We need the main body of a tracked carrier's hull, 100 a year. Datum: machine's middle, floor level, y to the rear.

It carries a 12 mm top plate, underside at z 370. Eight deck bolts load that plate; the rear ones, at y 152 and 237, bring some 5.2 kN together. Below, the hull rests on two 70 mm square cross members, tops at z 137, at y -320 and 114.

The front panel wraps round it: 344 mm between its side flanges, inner face at y -546, inside bend radius 4. At the rear, a drive drum of 244 mm lies across at y 450, z 168. Two motor plugs, 44 mm across, hang at y 240 below z 298. The hull reaches y 455 above the drum. A separate tail of folded 4 mm sheet, welded in between the hull's sides, closes it from below over plugs and drum. A plate inside needs two M5 screws in the floor at x ±114, y -404. Rain and mud from below.

The tub has to join the top plate to the cross members and stay out of the way of drum and plugs. One folded U does it: S235 sheet, laser-cut and bent twice, with no seam along its bottom corners.

It is 344 mm wide outside and runs from z 137 to 370. It starts at y -542, 4 mm behind the panel's inner face, which clears that panel's bends. The floor ends at y 205, 13 mm ahead of the plugs. Behind that only the sides go on, above z 298, 8 mm over the drum; the inner corner of the cut is rounded by 8 mm.

Strength is no problem. The walls are weakest behind the floor's end, where they are 72 mm high. 5.2 kN at the farthest bolts, 32 mm behind it, is 166 Nm; on two walls of 72 x 5 mm that makes 19 MPa. The 5 mm thickness gives the M5 screws a full diameter of thread, so the floor needs no nuts underneath.

CAD program (build123d, mm):

```python
"""Hull tub."""

from build123d import *

HULL_X, HULL_T, HULL_Z = 172, 5, (137, 370)
FRONT_Y, STEP_Y, TAIL_Y, TAIL_Z = -550, 205, 455, 298
SHEET_T = 4
FLOOR_Z = HULL_Z[0] + HULL_T
PLATE_SCREW = (114, -404)


def outline(points, plane=Plane.XY):
    """A closed outline; a third number rounds that corner."""
    with BuildSketch() as sketch:
        Polygon(*[p[:2] for p in points], align=None)
        for p in points:
            if len(p) > 2:
                fillet(sketch.vertices().sort_by_distance((*p[:2], 0))[0], p[2])
    face = sketch.sketch.face()
    return plane * (face if face.normal_at().Z > 0 else -face)


def folded(path, t, r, plane):
    """The section of a sheet that is folded square along its middle line."""
    sides = []
    for side in (1, -1):
        line = []
        for k, p in enumerate(path):
            ways = [(Vector(b) - Vector(a)).normalized() for a, b in zip(path, path[1:])][max(k - 1, 0):k + 1]
            corner = Vector(p) + sum((Vector(-w.Y, w.X) for w in ways), Vector()) * (side * t / 2)
            radius = [r if ways[0].cross(ways[1]).Z * side > 0 else r + t] if len(ways) == 2 else []
            line.append((corner.X, corner.Y, *radius))
        sides += line[::side]
    return outline(sides, plane)


mid, low, front = HULL_X - HULL_T / 2, HULL_Z[0] + HULL_T / 2, FRONT_Y + 2 * SHEET_T
with BuildPart() as part:
    extrude(folded([(-mid, HULL_Z[1]), (-mid, low), (mid, low), (mid, HULL_Z[1])], HULL_T, HULL_T, Plane.XZ.offset(-front)), amount=front - TAIL_Y)
    # The tail stands over the drive drum
    extrude(outline([(STEP_Y, 0), (TAIL_Y, 0), (TAIL_Y, TAIL_Z), (STEP_Y, TAIL_Z, 8)], Plane.YZ), amount=HULL_X, both=True, mode=Mode.SUBTRACT)
    with Locations(Plane.XY.offset(FLOOR_Z)):
        with Locations(*[(s * PLATE_SCREW[0], PLATE_SCREW[1]) for s in (-1, 1)]):
            Hole(2.5, HULL_T)  # M5

result = part.part
```
